When the couch's forearm lifts, its cover swings about a round iron nose and opens a view of the works. We need something to close that view.

Angles are about the nose's axis, from straight ahead, up positive. The nose has a 165 mm radius in its middle plane, drafted by 1.5 degrees to 162 at its sides, and is 212 mm wide, with two M5 threads in its middle plane at 45 and -15 degrees. On one side a reducer of 325 mm diameter follows on, from 110 mm off the middle. The forearm's cover has an inside radius of 176 in the middle, narrowing by 2.5 degrees toward both sides, and a slot reaching 116 mm either side of the middle. As the arm moves, the slot uncovers everything from 58 to 110 degrees above, and from -37 to -80 below.

It has to go on from the front with the nose in place. White, no loads but a careless hand. Three a year.

Both gaps lie on the same circle, so one band across the front closes them and needs only the two screws. It is 2 mm 5052-H32, laser-cut, rolled to 165 mm inside, drilled and painted.

It wraps 196 degrees, centred 15 degrees above straight ahead: from -83 to 113, just past both gaps. That is more than half a circle, but the mouth is 2 x 165 x sin 82° = 327 mm against a nose of 330, so the thin sheet only has to spring open by 3 mm as it goes on.

The band is 270 mm wide. That carries it 19 mm beyond the slot on each side, so nobody sees its edges. On the reducer's side it passes 2.5 mm over the case. Its outside is at 167, which leaves 9 mm to the moving cover's radius in the middle. Over the band's edges the cover has narrowed to 176 - 135 x tan 2.5° = 170.1, so only 3 mm is left there: it passes, but the edges must be rolled true.

The two 5.5 mm holes lie 30 degrees either side of the middle, on the centre line.

CAD program (build123d, mm):

```python
"""Nose shroud. The nose's axis is y; z points to the band's middle, 15 degrees above straight ahead."""

from collections import namedtuple
from math import cos, radians, sin
from build123d import *

SHROUD_T = 2
SHROUD_HALF = 135
SHROUD_ANGLE = 196
NOSE_R = 165
CLEAR = {3: 3.4, 4: 4.5, 5: 5.5, 6: 6.6, 8: 9, 10: 11, 12: 13.5, 16: 17.5, 20: 22, 24: 25}
COUNTERBORE = {4: 8, 5: 10, 6: 11, 8: 15, 10: 18, 12: 20, 16: 26, 20: 33}
COUNTERSUNK = {6: 6.72, 8: 8.96, 10: 11.2, 12: 13.44, 16: 16.8}  # the head's radius, ISO 10642
Drilling = namedtuple("Drilling", "at along d depth tap thread seat sunk cone reamed", defaults=(0, 0, 0, 0, 0, False))


def polar(r, angle):
    return r * cos(radians(angle)), r * sin(radians(angle))


def at_y(points, y):
    return [Vector(a, y, b) for a, b in points]


def cleared(m, points, along, through, sunk=0, cone=False):
    """Clearance holes; counterbored so deep, or countersunk."""
    return [Drilling(Vector(p), along, CLEAR[m], through + 1, seat=COUNTERBORE[m] if sunk else 0, sunk=sunk, cone=round(2 * COUNTERSUNK[m] + 0.3, 1) if cone else 0) for p in points]


def drilled(holes):
    """The room that the drills, taps and counterbores leave."""
    rooms = []
    for h in holes:
        r = h.d / 2
        mouth = [(h.seat / 2, -3), (h.seat / 2, h.sunk), (r, h.sunk)] if h.seat else [(h.cone / 2, -3), (h.cone / 2, 0), (r, h.cone / 2 - r)] if h.cone else [(h.tap / 2, -3), (h.tap / 2, h.thread), (r, h.thread)] if h.tap else [(r, -3)]
        outline = Wire.make_polygon([(a, 0, b) for a, b in [(0, -3), *mouth, (r, h.depth), (0, h.depth + 0.6 * r)]])
        rooms.append(Solid.revolve(Face(outline), 360, Axis.Z).moved(Plane(h.at, z_dir=h.along).location))
    return rooms


def sector(r0, r1, angle, first=0.0):
    arcs = [Edge.make_three_point_arc(*(polar(r, first + angle * k / 2) for k in range(3))) for r in (r0, r1) if r]
    sides = [Edge.make_line(polar(r0, a), polar(r1, a)) for a in (first, first + angle)]
    face = Face(Wire(arcs + sides))
    return face if face.normal_at().Z > 0 else -face


SHROUD_WAYS = at_y([polar(1, 90 + a) for a in (-30, 30)], 0)
SHROUD_HOLES = [h for out in SHROUD_WAYS for h in cleared(5, [out * (NOSE_R + SHROUD_T)], -out, SHROUD_T)]
inside = NOSE_R
thickness = SHROUD_T
angle = SHROUD_ANGLE
y0 = -SHROUD_HALF
y1 = SHROUD_HALF
holes = SHROUD_HOLES

with BuildPart() as part:
    with BuildSketch(Plane.XZ.offset(-y0)):
        add(sector(inside, inside + thickness, angle, 90 - angle / 2))
    extrude(amount=y0 - y1)
    if holes:
        add(drilled(holes), mode=Mode.SUBTRACT)

result = part.part
```
